This is the acid cup of a plug-in gas sensor. Heights in mm from the base rim.

- Instrument: body 20.0 across; base recess 18 across, 0.8 deep.
- Three steel pins at 0, 90 and 180° on a 13.5 circle, tips at -4.4, ends at 7.0; 1.5 across, 2.0 with two grooves above 1.45. They take plugging by hand. Epoxy 2 deep must cover each end.
- An electrode tray, 15.1 across, stands on a floor at 2.4. Its legs, a ring 8.8 to 11.2 across, have 4.2 gaps facing the pins.
- A membrane 17.6 across is heat-sealed on top at 13.8.
- The lid's skirt, 18.1 inside, is welded on at 12.3.
- Contents: 0.6 ml of 4 M sulfuric acid, 0.4 ml of it free. Pressure must escape in any position, through a porous disc 5.5 across and 0.2 thick.

Acid, welding, heat sealing and epoxy all have to suit one plastic, and ABS takes all four. The cup is injection-moulded round the pins, so the plastic fills their grooves and locks them.

Each pin stands in a boss 5 mm across, which leaves 1.5 mm of plastic round the 2 mm part and joins the outer wall. A well 3 mm across and 2 mm deep in the boss's top, cut off on one side by the cup's wall, holds the epoxy. The bosses also key between the tray's legs.

A vent hole in the floor would be under acid whenever the cup stands upright. The 1.2 mm hole therefore rises in a pipe to 7.5 mm, near the middle of the space. The porous disc sits over its foot in a seat 6 mm across and 0.4 mm deep.

At the top, a spigot 17.9 mm across guides the lid and gives the membrane a rim 1.1 mm wide. The shoulder at 12.3 mm takes the weld. Walls lean 0.5° for the mould.

The part in CadQuery (millimetres):

```python
"""Cell body. Reservoir cup, moulded round the three pins, with a potting well over each.
The fill and vent hole rises in a pipe to the reservoir's middle, which is above the acid however the cell lies"""

from math import radians, tan
import cadquery as cq

DRAFT = 0.5
SLOPE = tan(radians(DRAFT))
CELL_D = 20
RECESS_D = 18
RECESS_H = 0.8
PIN_D, PIN_OUT, PIN_CIRCLE = 1.5, 4.4, 13.5
PIN_ANGLES = {"counter": 180, "reference": 0, "working": 90}
PIN_PLACES = [
    cq.Location((0, 0, 0), (0, 0, 1), angle) * cq.Location((PIN_CIRCLE / 2, 0, -PIN_OUT))
    for angle in PIN_ANGLES.values()
]
BORE_D, FLOOR_Z, SHOULDER_Z, SPIGOT_D, RIM_Z = 15.4, 2.4, 12.3, 17.9, 13.8
BODY_PARTING, CAP_PARTING = 10.5, 15  # mould partings of the cup and of its lid; they and the gates lie clear of the weld, and the cup's gate is in the gap left by a label wound round the cup
SPIGOT_LEAD = 0.15
BOSS_D, BOSS_Z, WELL_D, WELL_H, FLOOR_CORNER = 5, 9, 3, 2, 0.6
LAND_D, LAND_L, GROOVE_D, GROOVE_W, PIN_CHAMFER, TIP_R = 2, 1.2, 1.4, 1.1, 0.25, 0.6
FILL_D = 1.2
PIPE_D = 3.5
PIPE_Z = 7.5
VENT_SEAT = 6
VENT_DEPTH = 0.4
WELL_Z = BOSS_Z - WELL_H
PIN_L = PIN_OUT + WELL_Z
GROOVES = [PIN_L - n * (LAND_L + GROOVE_W) for n in (1, 2)]
SHANK_L = GROOVES[-1] - LAND_L


def cell_r(z):
    return CELL_D / 2 - min(abs(z - BODY_PARTING), abs(z - CAP_PARTING)) * SLOPE


def bore_r(z):
    return BORE_D / 2 - (RIM_Z - z) * SLOPE


def make_pin():
    """4-series contact pin from its tip; two grooves anchor it in the body"""
    r, land = PIN_D / 2, LAND_D / 2
    pin = (
        cq.Workplane("XZ")
        .moveTo(0, 0)
        .lineTo(r - TIP_R, 0)
        .tangentArcPoint((r, TIP_R), relative=False)
        .lineTo(r, SHANK_L)
        .lineTo(land, SHANK_L + land - r)
        .lineTo(land, PIN_L - PIN_CHAMFER)
        .lineTo(land - PIN_CHAMFER, PIN_L)
        .lineTo(0, PIN_L)
        .close()
        .revolve(360, (0, 0), (0, 1))
    )
    for z in GROOVES:
        pin = pin.cut(cq.Workplane("XY", origin=(0, 0, z)).circle(LAND_D).circle(GROOVE_D / 2).extrude(GROOVE_W))
    return pin


seat, spigot, taper = RECESS_H + VENT_DEPTH, SPIGOT_D / 2, (PIPE_Z - FLOOR_Z) * SLOPE

boss = cq.Solid.makeCone(
    BOSS_D / 2 + (BOSS_Z - RECESS_H) * SLOPE, BOSS_D / 2, BOSS_Z - RECESS_H, pnt=cq.Vector(0, 0, PIN_OUT + RECESS_H)
)
well = cq.Solid.makeCone(WELL_D / 2, WELL_D / 2 + WELL_H * SLOPE, WELL_H, pnt=cq.Vector(0, 0, PIN_L))
boss = boss.cut(well)
pin = make_pin().val()

points = [
    (bore_r(FLOOR_Z), FLOOR_Z),
    (PIPE_D / 2, FLOOR_Z),
    (PIPE_D / 2 - taper, PIPE_Z),
    (FILL_D / 2 + taper, PIPE_Z),
    (FILL_D / 2, FLOOR_Z),
    (FILL_D / 2, seat),
    (VENT_SEAT / 2, seat),
    (VENT_SEAT / 2, RECESS_H),
    (RECESS_D / 2, RECESS_H),
    (RECESS_D / 2 + RECESS_H * SLOPE, 0),
    (cell_r(0), 0),
    (CELL_D / 2, BODY_PARTING),
    (cell_r(SHOULDER_Z), SHOULDER_Z),
    (spigot, SHOULDER_Z),
    (spigot - (RIM_Z - SHOULDER_Z) * SLOPE, RIM_Z - SPIGOT_LEAD),
    (spigot - SPIGOT_LEAD, RIM_Z),
    (BORE_D / 2, RIM_Z),
]
wall = (
    cq.Sketch()
    .polygon(points + points[:1])
    .vertices(cq.selectors.BoxSelector((FILL_D, FLOOR_Z - 0.1, -1), (CELL_D / 2, FLOOR_Z + 0.1, 1)))
    .fillet(FLOOR_CORNER)
    .reset()
)
body = cq.Workplane("XZ").placeSketch(wall).revolve(360, (0, 0), (0, 1))
for place in PIN_PLACES:
    body = body.union(cq.Workplane(obj=boss.moved(place)))
for place in PIN_PLACES:
    body = body.cut(cq.Workplane(obj=pin.moved(place)))

result = body
```
